Each sprung drive wheel of a delivery robot swings on an arm, and this bracket holds the arm's pivot under the chassis plate. Your datum is the middle of the plate's four 5.3 mm holes, on a 24 mm square, at its underside. The floor is 96 mm below.

The pivot pin is 12 mm in diameter and runs sideways, 7 mm ahead of the datum and 58 mm below it. Between its supports turns an arm that measures 24 mm over its bush flanges; it swings 6.3° each way and is raised into place from below. The tyre runs 51 mm to one side of the arm, touches the floor 110 mm behind the pin and carries 200 N. In a turn it also scrubs sideways with up to 120 N. Peak thrust is 182 N.

Stay at least 20 mm above the floor, because the robot crosses sills. It gets wet when floors are mopped. We need 4,000 a year.

Seen from the front, the job is a fork with a thick top, the same all along its length. An extruded 6063-T6 profile gives that section, and each piece is a 36 mm saw cut. With 3 mm lost to each cut, the year's 4,000 use about 156 m. The bare alloy withstands mop water.

The slot is 24.6 mm wide, 0.6 mm more than the arm over its flanges. A 1 mm bevel at the mouth guides the arm in from below. The pin's holes are reamed in line through both cheeks, so the pin doesn't bind.

Scrubbing bends one cheek, 6 × 36 mm, with 120 × 40 = 4,800 N mm, which is 22 MPa. It also twists the fork, with 120 × 110 / 30.6 = 431 N fore and aft at each cheek, and adds 13 MPa. Peak thrust, 51 mm to one side, puts 182 / 2 + 182 × 51 / 30.6 = 394 N on one cheek, and adds 12 MPa. With a few more from the wheel's load, the cheek sees about 50 MPa at worst; 6063-T6 yields at 170 MPa.

The top is 18 mm thick, to hold blind M5 threads 12 mm deep. The cheeks end 70 mm below the plate, 12 mm past the pin's centre and 26 mm above the floor.

The part in CadQuery (millimetres):

```python
"""Pivot bracket."""

import cadquery as cq

PITCH = {2: 0.4, 3: 0.5, 4: 0.7, 5: 0.8, 6: 1, 8: 1.25}
FLOOR_UNDER = 96
ARM_T = 22
PIVOT = (-110, 38)
PIN_D = 12
FORK_L = 36
PIVOT_GAP = ARM_T + 2.6
HANGER_Y, HANGER_CHEEK, HANGER_BRIDGE, HANGER_H, HANGER_SCREWS = -103, 6, 18, 70, 24  # the pivot bracket hangs under the floor plate


def hanger_section():
    """The extruded fork of the pivot bracket, in x and z, with a lead-in at its mouth."""
    inner = PIVOT_GAP / 2
    half = [(inner + HANGER_CHEEK, 0), (inner + HANGER_CHEEK, -HANGER_H), (inner + 1, -HANGER_H), (inner, 1 - HANGER_H), (inner, -HANGER_BRIDGE - 1), (inner - 1, -HANGER_BRIDGE)]
    return half + [(-x, z) for x, z in half[::-1]]


bracket = cq.Workplane("XZ").polyline(hanger_section()).close().extrude(FORK_L / 2, both=True)

# blind M5 threads, 12 long, with the tap drill going three pitches deeper
bracket = (
    bracket.copyWorkplane(cq.Workplane("XY"))
    .rarray(HANGER_SCREWS, HANGER_SCREWS, 2, 2)
    .cboreHole(5 - PITCH[5], 5, 12, depth=12 + 3 * PITCH[5])
)

# reamed bore for the pivot pin, through both cheeks
pin = (
    cq.Workplane("YZ")
    .center(PIVOT[0] - HANGER_Y, PIVOT[1] - FLOOR_UNDER)
    .circle(PIN_D / 2)
    .extrude(PIVOT_GAP / 2 + HANGER_CHEEK, both=True)
)

result = bracket.cut(pin)
```
